- Holds a rubber splash flap on the outside of a blade guard's side wall.
- The wall is 3 mm sheet, 84 wide. Heights count from its lower edge.
- The flap is 4 thick and 88 wide. Its top is 28 up, and it hangs 93 below the edge, trailing over the stone.
- Two M5 screws pass through wall and flap, 14 up and 44 apart, centred on the width.
- Load: spray and the drag of the flap, which must not tear at its holes.
- Worn flaps are changed on site.
- 60 a year.

Screw heads alone would pull through the rubber, so a strip has to spread their grip across the flap. It is 84 long, as wide as the wall behind it, so the rubber is pinched against steel all the way. Each end reaches 20 past its screw.

At 22 high it covers the wall from 3 to 25 up. The flap therefore bends below the strip, away from its holes, and the strip's edge does not stand below the guard.

Three millimetres of DC01 sheet keeps it stiff between screws. It is laser-cut flat, with 2 mm corners and two 5.5 mm holes, and painted.

CAD program (CadQuery, mm):

```python
"""Flap strip. The wall's lower edge is at z = 848, and the flap's outer face at x = 0."""

import cadquery as cq

GUARD_BACK = -85
GUARD_FRONT = -175
FLAP_SCREWS = [(-152, 862), (-108, 862)]

strip = (
    cq.Workplane("YZ")
    .moveTo((GUARD_FRONT + GUARD_BACK) / 2, (851 + 873) / 2)
    .rect(GUARD_BACK - GUARD_FRONT - 2 * 3, 873 - 851)
    .extrude(-3)
    .edges("|X")
    .fillet(2)
)
holes = cq.Workplane("YZ").pushPoints(FLAP_SCREWS).circle(5.5 / 2).extrude(-3)

result = strip.cut(holes)
```
